- Sits inside the root of a drone's tubular arm and gives two bolts something to pull on.
- The tube's bore is 13 mm. Datum: the tube's inner end, x = 0, on its axis.
- Two M3 bolts come up from below at x = 4.5 and 13, through hull, collar and tube wall. Their ends reach 5.6 mm above the axis.
- Three motor leads of 1.8 mm, one above the other, must pass on one side, centred 4.6 mm from the axis.
- Load: lifting the craft by its guard levers the arm about its inner end with 7.5 N m. The outer bolt then pulls down with up to about 515 N.
- The bolts are undone when an arm is changed.
- Four per craft, 800 a year.

Threads must survive arm changes, so each bolt runs in a brass insert. The core round it is printed in PA12 and bonded into the tube.

It starts as a 12.7 mm cylinder, 18 mm long, which leaves 0.15 mm a side for adhesive. Its round underside bears on the tube's lower wall, so the bolts clamp that wall without crushing the tube.

The sides are cut to 7 mm width. The leads' near edge is 3.7 mm from the axis, so they pass with 0.2 mm to spare.

The inserts go in from the flat top, 5.8 mm above the axis, into holes of 4 mm, 4 mm deep. Below that the hole narrows to 3.4 mm. The bolts pull from below, so load draws each insert deeper into the core and not out of it. A 0.5 mm chamfer on the outer end helps it into the tube.

The part in build123d (millimetres):

```python
"""Arm core. Fills the tube's root over the bolts and holds their inserts.

Here x runs out from the craft's middle, so the tube's inner end lies at x = 31; z = 0 is the tube's axis.
"""

from build123d import *

KEEP = Mode.INTERSECT
INSERT_LONG = 4  # heat-set inserts, in holes of d + 1
TUBE_ROOT = 31
ARM_BOLTS = (35.5, 44)
ARM_CORE_D, ARM_CORE_WIDE, ARM_CORE_LONG, ARM_CORE_TOP = 12.7, 7, 18, 5.8
COLLAR_END = 77


def rod(start, way, d, long):
    return Solid.make_cylinder(d / 2, long, Plane(start, z_dir=way))


def block(x, y, z):
    """A box between two values on each axis."""
    return Solid.make_box(abs(x[1] - x[0]), abs(y[1] - y[0]), abs(z[1] - z[0]), Plane((min(x), min(y), min(z))))


with BuildPart() as core:
    add(rod((TUBE_ROOT, 0, 0), (1, 0, 0), ARM_CORE_D, ARM_CORE_LONG))
    chamfer(core.edges().group_by(Axis.X)[-1], 0.5)
    add(block((0, COLLAR_END), (-ARM_CORE_WIDE / 2, ARM_CORE_WIDE / 2), (-ARM_CORE_D, ARM_CORE_TOP)), mode=KEEP)
    with Locations(*[(x, 0, ARM_CORE_TOP) for x in ARM_BOLTS]):
        CounterBoreHole(1.7, 2, INSERT_LONG)

result = core.part
```
